Front of a toy dinosaur's left foot, with three claws. It never touches the floor, but children will pull on it.

Datum: x rearward, y outward from the middle plane, z up from the floor; mm.
- Base: two upright 2.2 x 9.5 screws from below, at x -35 and -51, y 39.5. Their seats' upper faces lie at z 7.2, and the seats are 2 thick.
- Base ribs: two, 1.1 thick, at y 35.6 and 43.4. They are 17 high behind x -40 and slope down to z 9.2 at x -52, where they end; the part goes over them.
- Base floor: its upper face lies at z 4.8. It runs under the part from x -55.3 rearward between y 34.3 and 44.7, and from x -41.6 rearward between y 30.5 and 45.9.
- Leg: its front face lies behind, at about x -29 near the floor and -24.5 at z 28.
- Load: 70 N upward at the middle claw's tip, about x -72, for ten seconds.
- No sharp points or edges; clear of a hard floor.
- Quantity: 60,000 a year.

With 70 N lifting at x -72, the front screw is the one to check. Taken about the rear screw, it carries 70 x 37 / 16 = 162 N. About 6 mm of thread in plastic gives 41 mm² of shear area, so 4 MPa. A single screw would have no partner to form that couple.

The block is ABS, injection moulded and cored from below, which leaves room for the base's ribs and hides the core. The instep and middle toe are arches with 2 mm walls. Two bosses hang inside them down to z 7.2, with holes 12 mm deep.

The three claws stand 15 mm apart as upright plates, 4.6 mm thick at the foot and about 3.4 at the top. That is thick enough to stay blunt, and they need no cores of their own. The middle one stands highest.

The sole is cut at least 3.5 mm above the floor. Over the base's floor it is cut at z 5.2 or higher, which leaves 5.2 - 4.8 = 0.4 mm. The rear follows the leg's face with a 0.2 mm gap, so the block seats on its screws and not on the leg.

CAD program (build123d, mm):

```python
"""Toes left. Outward is -y here, so the brief's y 39.5 is y -39.5; w is the distance outward. x and z are as in the brief."""

import functools
import math
from itertools import accumulate
from build123d import *

WALL = 2  # shells
PIN_DRAFT = 0.7
GAP = 0.2  # between mouldings that lie against each other
FAR = 70  # beyond every shell
SCREW_D = 2.2
PILOT_D = 1.8
BOSS_D = 4.6
CLEAR = 2.5  # the leg's skirt above the floor
SKIRT = [(CLEAR, -32, -26.5, 56, 64, 49, 60, 57), (16, -31.7, -25.5, 55, 62, 48.5, 58.5, 56.5), (28, -29, -20, 54, 60, 45, 56, 55), (42, -14, -5, 54, 59, 42, 54.5, 53), (56, 2, 9, 54, 58, 40, 54, 50), (70, 10, 16, 48, 50, 36, 46, 42)]
CUP_Z = 7.2  # top of the cups in which its screws sit
FOOT_W, CLAW_PITCH = 39.5, 15
SIDE_CLAW = [(-73, 12, 2.3, 1.7), (-68, 19, 2.3, 1.7), (-62, 23, 2.3, 1.7), (-52, 26.5, 2.3, 1.7), (-43, 28.3, 2.3, 1.7), (-38, 23, 2.3, 1.7), (-35, 24.5, 2.3, 1.7), (-26.5, 22.5, 2.3, 1.7)]
MIDDLE_CLAW = [(-77, 14, 2.3, 1.7), (-72, 22.5, 2.3, 1.6), (-62, 29, 2.3, 1.6), (-52, 32.5, 2.3, 1.6), (-44, 25, 2.3, 1.6)]
MIDDLE_TOE = [(-74.5, 14, 3.8, 3.2), (-69, 21, 6.3, 4.7), (-60, 26, 7.3, 5.5), (-50, 27.5, 7.8, 6), (-40, 23, 7.8, 6)]
INSTEP = [(-46, 19, 15.8, 15), (-42, 23.5, 15.8, 15), (-37, 21.5, 15.8, 15), (-32, 22, 15.8, 15), (-20, 20, 15.8, 15)]
TOE_SOLE = [(-80, 4), (-69.5, 3.5), (-66, 5.5), (-61, 6.7), (-52, 6), (-44, 5.2), (-18, 5.2)]
MIDDLE_SOLE = [(-80, 7.5), (-72, 7), (-66, 8.3), (-58, 5.5)]
SIDE_SOLE = [(-39, 5), (-34, 7.5), (-18, 7.5)]
TOE_SCREWS = [(-35, FOOT_W), (-51, FOOT_W)]
SIDE = Plane.XZ  # u along x, v along z, height toward the left


def slope(degrees):
    return math.tan(math.radians(degrees))


def curve(loop, closed=False):
    """A smooth line inside a polygon of (point, r): r rounds that corner tightly, 0 as widely as it can."""
    poles = []
    for k, (p, r) in enumerate(loop):
        legs = [loop[k - 1][0] - p, loop[(k + 1) % len(loop)][0] - p]
        before, after = (p + leg * min(2 * r / leg.length, 0.45) for leg in legs)
        poles += [before, p, after] if r else [p]
    if closed:
        poles = [(poles[0] + poles[-1]) / 2, *poles, (poles[0] + poles[-1]) / 2]
    return Edge.make_bspline(poles, [0, 0, *range(len(poles) - 1), len(poles) - 2, len(poles) - 2], 2)


def facing(loop):
    return sum(((a[0] - loop[0][0]).cross(b[0] - loop[0][0]) for a, b in zip(loop, loop[1:])), Vector()).normalized()


def inward(loop, closed):
    """For each corner of a flat polygon, the move that takes its sides in by 1."""
    normal, points = facing(loop), [p for p, _ in loop]
    sides = [normal.cross((b - a).normalized()) for a, b in zip(points, points[1:] + points[:1])]
    moves = [(a + b) / max(1 + a.dot(b), 0.05) for a, b in zip(sides[-1:] + sides, sides)]
    if not closed:
        chord = (points[-1] - points[0]).normalized()
        moves[0], moves[-1] = chord / chord.dot(sides[0]), chord / chord.dot(sides[-2])
    return moves


def ring(outline, height, inset=0.0, at=SIDE):
    """An outline of (u, v) or (u, v, r) at that height, drawn in by inset."""
    loop = [(at.from_local_coords((p[0], p[1], height)), p[2] if len(p) > 2 else 0) for p in outline]
    return [(p + move * inset, r) for (p, r), move in zip(loop, inward(loop, True))]


def sewn(faces):
    solid = Solid(Shell(faces))
    return solid if solid.volume > 0 else Solid(solid.wrapped.Reversed())


def sheet(edges):
    return Face.make_surface_from_curves(*edges) if len(edges) == 2 else Shell.make_loft([Wire([e]) for e in edges]).face()


def through(rows):
    """A row as a function of 0 to 1, on curves that pass through the given rows and never overshoot them."""
    steps = [math.dist(a, b) for a, b in zip(rows, rows[1:])]
    rates = [[(v - u) / h for u, v in zip(a, b)] for a, b, h in zip(rows, rows[1:], steps)]
    slopes = [rates[0], *([2 * p * q / (p + q) if p * q > 0 else 0 for p, q in zip(a, b)] for a, b in zip(rates, rates[1:])), rates[-1]]
    starts = [0, *accumulate(steps)]

    def row(share):
        k = sum(start <= share * starts[-1] for start in starts[1:-1])
        t, h = (share * starts[-1] - starts[k]) / steps[k], steps[k]
        return [(1 + 2 * t) * (1 - t) ** 2 * a + t * (1 - t) ** 2 * h * p + t * t * (3 - 2 * t) * b + t * t * (t - 1) * h * q
                for a, b, p, q in zip(rows[k], rows[k + 1], slopes[k], slopes[k + 1])]
    return row


def stations(count, first=0.0, last=1.0):
    """Where a loft takes its sections: evenly, and closer at both ends, which keeps them from rippling."""
    fine = [0, 0.25, 0.5]
    return [first + (last - first) * s / count for s in (*fine, *range(1, count), *(count - s for s in fine[::-1]))]


def hull(rows, section, wall=0.0, ends=(0, 0), count=20):
    """A body lofted through arches, section(*row), and shut across their feet. wall moves its skin in (below 0: out).
    ends: the radius of each end's edge, or None where the room inside runs out through that end."""
    row, tiny = through(rows), 0.002

    def cut_at(share):
        loop, a, b = (section(*row(share + d)) for d in (0, -tiny, tiny))
        normal = facing(loop)
        rises = [abs((q[0] - p[0]).dot(normal)) for p, q in zip(a, b)]
        runs = [(q[0] - p[0]) / rise for p, q, rise in zip(a, b, rises)]
        moved = [(p + move * wall * math.hypot(1, 1.8 * math.tanh(run.dot(move.normalized()) / 1.8)), r) for (p, r), move, run in zip(loop, inward(loop, False), runs)]
        return moved, runs, sum(rises) / len(rises) / (2 * tiny)

    edges = [max(radius - wall, 0.4) if radius else 0 for radius in ends]
    past = [bool(wall) * 1 if radius is None else radius - wall - edge for radius, edge in zip(ends, edges)]
    span = -past[0] / cut_at(0)[2], 1 + past[1] / cut_at(1)[2]
    bands = [[cut_at(share)[0] for share in stations(count, *span)]]
    for share, way, edge in zip(span, (-1, 1), edges):
        if edge:
            last, runs, _ = cut_at(share)
            ahead = [[(p + run * way * edge * f, r) for (p, r), run in zip(last, runs)] for f in (0.7, 1)]
            nose = [[(p + ((loop[0][0] + loop[-1][0]) / 2 - p).normalized() * edge * f, r) for p, r in loop] for loop, f in zip(ahead, (0.3, 1))]
            bands = [[*nose[::-1], last], *bands] if way < 0 else [*bands, [last, *nose]]
    skins = [sheet([curve(loop) for loop in band]) for band in bands]
    rails = [[min(skin.edges(), key=lambda e: min((e @ 0 - band[a][side][0]).length + (e @ 1 - band[b][side][0]).length for a, b in ((0, -1), (-1, 0)))) for side in (0, -1)]
             for skin, band in zip(skins, bands)]
    mouths = [bands[0][0], bands[-1][-1]]
    chords = [Edge.make_line(loop[0][0], loop[-1][0]) for loop in mouths]
    if all(abs(loop[side][0].Y) < 1e-6 for loop in mouths for side in (0, -1)):
        floor = [Face(Wire([*chords, *sum(rails, [])]))]
    else:
        floor = [sheet([Edge(e.wrapped.Oriented(pair[0].wrapped.Orientation())) for e in pair]) for pair in rails]
    return sewn([*skins, *floor, *(Face(Wire([curve(loop), chord])) for loop, chord in zip(mouths, chords))])


def arch(x, z0, z1, half, top, lean=0.0):
    """An arch across x, from z0 up to z1: half its width at the foot and at the top."""
    corners = [(-half, z0, 0), (-top, z1 - 0.3 * top, 0.5 * top), (0, z1 + 0.1 * top, 0), (top, z1 - 0.3 * top, 0.5 * top), (half, z0, 0)]
    return [(Vector(x + lean * (z - z0), y, z), r) for y, z, r in corners]


def turned(profile, at=SIDE, centre=(0, 0)):
    """A round body from (radius, height) points, standing on that plane."""
    origin = at.from_local_coords((*centre, 0))
    return Solid.revolve(Face(Wire.make_polygon([origin + at.y_dir * r + at.z_dir * h for r, h in profile])), 360, Axis(origin, at.z_dir))


def post(centre, d, base, top, draft=PIN_DRAFT, at=SIDE):
    """A round post or pin, d across at base; it grows toward top by the draft (below 0: it shrinks)."""
    return turned([(0, base), (d / 2, base), (d / 2 + abs(top - base) * slope(draft), top), (0, top)], at, centre)


def block(outline, base, top, draft=PIN_DRAFT, at=SIDE):
    """A sharp-cornered outline at base; it grows toward top by the draft (below 0: it shrinks)."""
    loops = [[p for p, _ in ring(outline, h, -abs(h - base) * slope(draft), at)] for h in (base, top)]
    sides = [[loops[0][k - 1], loops[0][k], loops[1][k], loops[1][k - 1]] for k in range(len(outline))]
    return sewn([Face(Wire.make_polygon(points)) for points in (*loops, *sides)])


def pilot(at, base, length, plane=SIDE, shank=1):
    """The cored hole for a tapping screw, with its lead-in."""
    way = math.copysign(1, length)
    return turned([(0, base - way * shank), (SCREW_D / 2, base - way * shank), (SCREW_D / 2, base), (PILOT_D / 2, base + way * 0.3), (PILOT_D / 2 - abs(length) * slope(0.6), base + length), (0, base + length)], plane, at)


def skirt_section(z, front, x1, w1, w2, x2, w3, rear):
    return [(Vector(x, -w, z), r) for x, w, r in ((front, 0, 0), (front + 1.5, 30, 0), (x1, w1, 3), ((x1 + x2) / 2 - 4, w2, 0), (x2, w3, 5), (rear - 1.5, 30, 0), (rear, 0, 0))]


@functools.cache
def skirt_body(wall=0.0):
    return hull(SKIRT, skirt_section, wall, (None, 0), 20)


def claw(rows, wall=0.0, w=0.0, ends=(0, 0), floor=0.0):
    """An arched body along x that stands on the floor; its two ends lean in for draft."""
    middle, reach = (rows[0][0] + rows[-1][0]) / 2, (rows[-1][0] - rows[0][0]) / 2
    section = lambda x, top, half, narrow: arch(x, floor - bool(wall), top, half, narrow, slope(3) * (middle - x) / reach)
    return hull(rows, section, wall, ends, 26).moved(Location((0, -w, 0)))


def under(sole, inner=0.0, outer=FAR):
    return block([*sole, (sole[-1][0], -5), (sole[0][0], -5)], inner, outer, 0)


def hanging_bosses(screws):
    return [post((x, -w), BOSS_D, CUP_Z, 40, at=Plane.XY) for x, w in screws]


@functools.cache
def make_toes_left():
    room = claw(INSTEP, WALL, FOOT_W, (0, None)).fuse(claw(MIDDLE_TOE, WALL, FOOT_W, (0, None)))
    with BuildPart() as toes:
        add([claw(rows, w=FOOT_W) for rows in (INSTEP, MIDDLE_TOE, MIDDLE_CLAW)])
        add([claw(SIDE_CLAW, w=FOOT_W + side * CLAW_PITCH) for side in (-1, 1)])
        add(room.cut(*hanging_bosses(TOE_SCREWS)), mode=Mode.SUBTRACT)
        add([skirt_body(-GAP), under(TOE_SOLE)], mode=Mode.SUBTRACT)
        add(under(MIDDLE_SOLE, FOOT_W - 10, FOOT_W + 10), mode=Mode.SUBTRACT)
        add([under(SIDE_SOLE, FOOT_W + side * 10, FOOT_W + side * 20) for side in (-1, 1)], mode=Mode.SUBTRACT)
        add([pilot((x, -w), CUP_Z, 12, Plane.XY) for x, w in TOE_SCREWS], mode=Mode.SUBTRACT)
    return toes.part


result = make_toes_left()
```
